Under the domed metal cap of a drone's body, one plate holds the foot of the rotor mast. 200 are needed a year. The datum is its underside.

- Mast: Ø11.96, foot at z 2.5, keyed by two M3 dog-point screws along x at z 8. It pulls up with 94 N, pushes sideways with 200 N and may twist with 1.8 N m. Its leads leave below through a bush Ø10 × 2.5.
- Cap: Ø100.6 bore. Its seat, outside radius 39.8, rests on the plate at z 3.
- Four rails, 10 wide and 6 deep, end against the underside on the diagonals at radius 43.8, and must not turn. M3 screws enter them from the cap, leaning outward 6°, at radius 44.3 at z 0.
- Two speed controllers lie flat beneath, with M2.5 screws at (±25, ±25). Their heat must reach the cap.
- A circuit board hangs on M3 posts at (±37, ±8).

Heat and load take the same way out, through the rim, so this is one solid 6061 plate. It is Ø100.5 and 3 thick, and meets the cap's seat over a ring about 10 wide. The controllers' warmth flows straight across.

A Ø22 hub, 13 high, holds the mast. Its 5 mm wall gives the key screws a full thread, and the 10.5 mm of bore takes the side push. The mast stands on a ledge at z 2.5, below which the bore narrows to suit the lead bush. The two Ø2 key points feel the twist most: 1.8 / (2 × 0.006) = 150 N each, or 48 MPa in shear.

Each rail's end sits between a pair of lugs 4 deep and 10.05 apart, which stop it turning. The holes for the leaning screws are Ø3.6. Two 17 × 24 windows lie between the controllers.

Plate and hub are turned; lugs, windows and holes are milled afterwards.

The model, in CadQuery:

```python
"""Top bulkhead. Seats and keys the foot of the mast, and takes the speed controllers' heat to the cap."""

import math
import cadquery as cq

PLAY = 0.05
LEAD = 0.3  # lead-in chamfers
DIAGONALS = (45, 135, 225, 315)
MAST_BORE = 12
MAST_LEDGE = 2.5
CAP_SCREW_R, CAP_SCREW_LEAN = 44.3, 6  # they lean outward, so that a straight driver passes the rotors
BULKHEAD_D, BULKHEAD_T, BULKHEAD_HUB, BULKHEAD_H, BULKHEAD_KEY_Z = 100.5, 3, 22, 13, 8
BULKHEAD_WINDOW = (23.5, 17, 24)  # from the axis, long, wide
BULKHEAD_LUG, BULKHEAD_HOLE = (5.5, 3.5, 4), 3.6  # a pair of lugs keeps each rail from turning
FOOT_BUSH = 10
RAIL_R = 43.8
RAIL_W = 10
RAIL_T = 6
RAIL_SLOT = RAIL_W + PLAY
POWER_SCREWS = [(37, 8), (-37, 8), (-37, -8), (37, -8)]
ESC_Y = 25
ESC_EAR = 25


def polar(r, angle):
    return (r * math.cos(math.radians(angle)), r * math.sin(math.radians(angle)))


ESC_SCREWS = [(x, y) for y in (ESC_Y, -ESC_Y) for x in (ESC_EAR, -ESC_EAR)]
BULKHEAD_INSIDE = [(MAST_BORE / 2 + LEAD, BULKHEAD_H), (MAST_BORE / 2, BULKHEAD_H - LEAD), (MAST_BORE / 2, MAST_LEDGE), ((FOOT_BUSH + PLAY) / 2, MAST_LEDGE), ((FOOT_BUSH + PLAY) / 2, 0)]
BULKHEAD_HOLES = [polar(CAP_SCREW_R + BULKHEAD_T / 2 * math.tan(math.radians(CAP_SCREW_LEAN)), a) for a in DIAGONALS]

bulkhead = (
    cq.Workplane("XZ")
    .moveTo(BULKHEAD_D / 2, 0)
    .lineTo(BULKHEAD_D / 2, BULKHEAD_T - 0.5)
    .lineTo(BULKHEAD_D / 2 - 0.5, BULKHEAD_T)
    .lineTo(BULKHEAD_HUB / 2 + 2, BULKHEAD_T)
    .radiusArc((BULKHEAD_HUB / 2, BULKHEAD_T + 2), 2)
    .lineTo(BULKHEAD_HUB / 2, BULKHEAD_H - 0.5)
    .lineTo(BULKHEAD_HUB / 2 - 0.5, BULKHEAD_H)
    .polyline(BULKHEAD_INSIDE, includeCurrent=True)
    .close()
    .revolve(360, (0, 0), (0, 1))
)

lug_long, lug_wide, lug_deep = BULKHEAD_LUG
lugs = (
    cq.Workplane("XY")
    .center(RAIL_R - RAIL_T / 2, 0)
    .rarray(1, RAIL_SLOT + lug_wide, 1, 2)
    .rect(lug_long, lug_wide, centered=(False, True))
    .extrude(-lug_deep)
)
for angle in DIAGONALS:
    bulkhead = bulkhead.union(lugs.rotate((0, 0, 0), (0, 0, 1), angle))

reach, long, wide = BULKHEAD_WINDOW
windows = (
    cq.Workplane("XY")
    .pushPoints([(reach, 0), (-reach, 0)])
    .rect(long, wide)
    .extrude(BULKHEAD_T)
    .edges("|Z")
    .fillet(6)
)
bulkhead = bulkhead.cut(windows)

for places, d in ((BULKHEAD_HOLES, BULKHEAD_HOLE), (POWER_SCREWS, 3), (ESC_SCREWS, 2.5)):
    bulkhead = bulkhead.cut(cq.Workplane("XY").pushPoints(places).circle(d / 2).extrude(BULKHEAD_T))

key = cq.Workplane("YZ", origin=(0, 0, BULKHEAD_KEY_Z)).circle(3 / 2).extrude((BULKHEAD_HUB + 1) / 2, both=True)

result = bulkhead.cut(key)
```
